The rear cover of a tall machine column is a 1.5 mm sheet, and its top edge needs a firm tie to the column's 3 mm cap. Design the small piece that makes this tie. It is fixed for good to the cover's inner face, and the cap lies on top of it. One M6 x 12 bolt comes down through the cap, 13 mm in front of the cover's inner face, and there is no access from below for a spanner. The cover carries a light fan housing that people may grab, so allow 100 N up or down at the bolt. Kitchen air, with fat and steam. One for each machine, 200 a year.

Nobody can hold a nut below the cap, so the thread has to be in the piece itself. I use a block of 6 mm stainless 304, 20 mm wide and 23 mm from front to back, laser-cut and then tapped M6. The bolt has 9 mm left below the cap and fills all 6 mm of thread.

The rear edge is straight and is welded to the cover along its 20 mm. The hole is 13 mm from that edge, as the cap asks, with 10 mm from its centre to the front and to each side.

100 N at the bolt bends the root with 1300 N mm. Its section modulus is 20 x 6² / 6 = 120 mm³, so the stress is 11 MPa. The thread sets the thickness, not the load. The same steel as the cover welds easily and doesn't rust.

The part in CadQuery (millimetres):

```python
"""Back lug, at its x and y in the machine: the cover's inner face is y = 144, the front is toward -y, and the cap lies on z = 0."""

import cadquery as cq

COLUMN_Y = (-86, 144)
BACK_BOLT = (-452, 131)

result = (
    cq.Workplane("XY", origin=(*BACK_BOLT, 0))
    .moveTo(-10, -10)
    .lineTo(10, -10)
    .lineTo(10, COLUMN_Y[1] - BACK_BOLT[1])
    .lineTo(-10, COLUMN_Y[1] - BACK_BOLT[1])
    .close()
    .moveTo(0, 0)
    .circle(6 / 2)
    .extrude(-6)
)
```
